- Job: turned by the thumb, it moves the jaw of an adjustable wrench and holds it there. No push on the jaw may turn it.
- Datum: its axis, and the wall of the frame's window that takes the thrust. The opposite wall is 17 mm away. Room round the axis is 9.5 mm toward the jaw and 11.5 mm behind.
- Thumb access: from both faces of a neck 10 mm thick.
- Pin: 5.4 mm, held in both walls.
- Rack on the jaw: 5 mm pitch, 14.5° flanks, crests 5.8 mm and floors 9 mm from the axis.
- Opening stop: the worm must stop the jaw when the rack's last gap is centred 11.7 mm from the thrust wall. Beyond that gap the bar is solid.
- Spring at the far wall: 7 mm outside, 3.7 mm long when fitted, round the pin.
- Thrust: 26 kN at proof.
- Full travel of 37.8 mm in at most 10 turns.
- Outdoors, muddy hands; 50,000 a year.

Self-locking decides the thread. One start on the 5 mm pitch gives a lead angle of 6.3° at a pitch radius of 7.25 mm, below the friction angle of about 8.5°. Two starts would give 12.4°, too steep for the thread's friction alone to hold. Full travel then takes 7.6 turns.

- **Diameter:** 17.5 mm puts the thread 3 mm deep into the rack and stands well proud of the neck. Sixty serrations, 0.25 mm deep, grip the thumb.
- **Length:** 16.8 mm, for 0.2 mm of end play. The ends are flat out to 14.5 mm across, to meet the thrust wall close to the rack.
- **Bore:** 5.5 mm, with a pocket 7.2 mm across and 3.5 mm deep for the spring.
- **Stop:** the thread's upper end is milled off square where its root is 1.8 mm thick, so it meets the solid bar with a blunt face and does not wedge.

It is turned, threaded, knurled and bored from C45 bar, then hardened to 44 HRC and nickel plated.

The part in CadQuery (millimetres):

```python
"""Worm."""

from math import cos, radians, sin, tan
import cadquery as cq

GAP = 1
WINDOW_Y0 = -41.5
WINDOW_Y1 = -24.5
LEAD, FLANK = 5, 14.5
WORM_D = 17.5
WORM_ROOT_D = 10.5
GROOVE_W = 2
PITCH_R = 7.25
END_PLAY, END_CHAMFER = 0.2, 0.4  # the ends are flat out to the pitch circle
BLUNT_T, BLUNT_R = 1.8, 2  # the thread's upper end is cut off square where its root is this thick
SERRATIONS, SERRATION_DEPTH = 60, 0.25
RACK_Y = -32
WORM_L = WINDOW_Y1 - WINDOW_Y0 - END_PLAY
GROOVE_Z = (RACK_Y - GAP - WINDOW_Y0) % LEAD
BLUNT_ANGLE = 360 * ((WORM_L - BLUNT_T - GROOVE_W / 2 - GROOVE_Z) / LEAD % 1)
BLUNT_PATH_R, BLUNT_DEPTH, BLUNT_SWEEP = WORM_ROOT_D / 2 + 0.1 + BLUNT_R, BLUNT_T + 0.1, 360 * BLUNT_T / LEAD
PIN_HOLE_D = 5.5
POCKET_D, POCKET_DEPTH = 7.2, 3.5


def slope(angle):
    return tan(radians(angle))


def polar(radius, angle):
    return radius * cos(radians(angle)), radius * sin(radians(angle))


r, root, bore, floor = WORM_D / 2, WORM_ROOT_D / 2, PIN_HOLE_D / 2, WORM_L - POCKET_DEPTH
flank = [(x, GROOVE_W / 2 + (x - root) * slope(FLANK)) for x in (root, r + 0.5)]
turn = (
    cq.Workplane("XZ")
    .polyline([(x, -z) for x, z in flank] + flank[::-1])
    .close()
    .sweep(cq.Wire.makeHelix(LEAD, LEAD, root), isFrenet=True)
)
worm = (
    cq.Workplane("XZ")
    .polyline([(bore, 0), (PITCH_R, 0), (r, END_CHAMFER), (r, WORM_L - END_CHAMFER), (PITCH_R, WORM_L),
               (POCKET_D / 2, WORM_L), (POCKET_D / 2, floor), (bore, floor)])
    .close()
    .revolve(360, (0, 0, 0), (0, 1, 0))
)
# Straight knurl for the thumb
knurl = (
    cq.Workplane("XY")
    .polarArray(r, 0, 360, SERRATIONS)
    .polygon(4, 2 * SERRATION_DEPTH)
    .extrude(WORM_L)
)
worm = worm.cut(knurl)
for k in range(-1, 4):
    worm = worm.cut(turn.translate((0, 0, GROOVE_Z + k * LEAD)))
# The thread's square end, which is the opening stop
inner, outer = BLUNT_PATH_R - BLUNT_R, BLUNT_PATH_R + BLUNT_R
blunt = (
    cq.Workplane("XY", origin=(0, 0, WORM_L))
    .transformed(rotate=(0, 0, BLUNT_ANGLE))
    .moveTo(BLUNT_PATH_R, -BLUNT_R)
    .lineTo(outer, -BLUNT_R)
    .lineTo(outer, 0)
    .threePointArc(polar(outer, BLUNT_SWEEP / 2), polar(outer, BLUNT_SWEEP))
    .tangentArcPoint(polar(inner, BLUNT_SWEEP), relative=False)
    .threePointArc(polar(inner, BLUNT_SWEEP / 2), (inner, 0))
    .tangentArcPoint((BLUNT_PATH_R, -BLUNT_R), relative=False)
    .close()
    .extrude(-BLUNT_DEPTH)
)
worm = worm.cut(blunt)

result = worm
```
